- Keeps a conveyor's idler sprocket in the middle of its beam, one on each side of it.
- Fixed shaft: 17 mm diameter, running across the beam.
- Sprocket: nylon, 40 mm wide, turning on the shaft at up to 58 rpm.
- Beam side plates: inner faces 100 mm apart.
- The sprocket may wander 1 mm at most to either side, but must never be pinched.
- Side load is only what the chain's wander gives. No grease; dry room.
- Yearly need: 400.

With the sprocket centred, 30 mm is left on each side. A loose tube fills it and needs no groove, ring or screw on the shaft.

Each sleeve is 29.2 mm long. The two and the sprocket add up to 98.4 mm, so the sprocket can move 0.8 mm either way from the middle: inside the limit, and never clamped.

The bore is 17.25 mm, which slides over the 17 mm shaft by hand. The outside is 22 mm, so the wall is 2.4 mm and gives the nylon a flat ring to run against. Both ends have 0.5 mm chamfers, which keep a sharp edge off the sprocket.

It is made from 6061 aluminium bar, drilled and parted off in one chucking.

CAD program (FreeCAD, mm):

```python
"""Idler sleeve."""

import FreeCAD as App
import Part
from FreeCAD import Vector

LEAD_IN = 0.5
BEAM_W = 106
SIDE_T = 3
INNER_W = BEAM_W - 2 * SIDE_T

d = 22
hole = 17.25
length = INNER_W / 2 - 20.8
edge = LEAD_IN

sleeve = Part.makeCylinder(d / 2, length).cut(Part.makeCylinder(hole / 2, length))

# both ends are chamfered
rims = [e for e in sleeve.Edges if isinstance(e.Curve, Part.Circle)]
result = sleeve.makeChamfer(edge, rims)

Part.show(result)
```
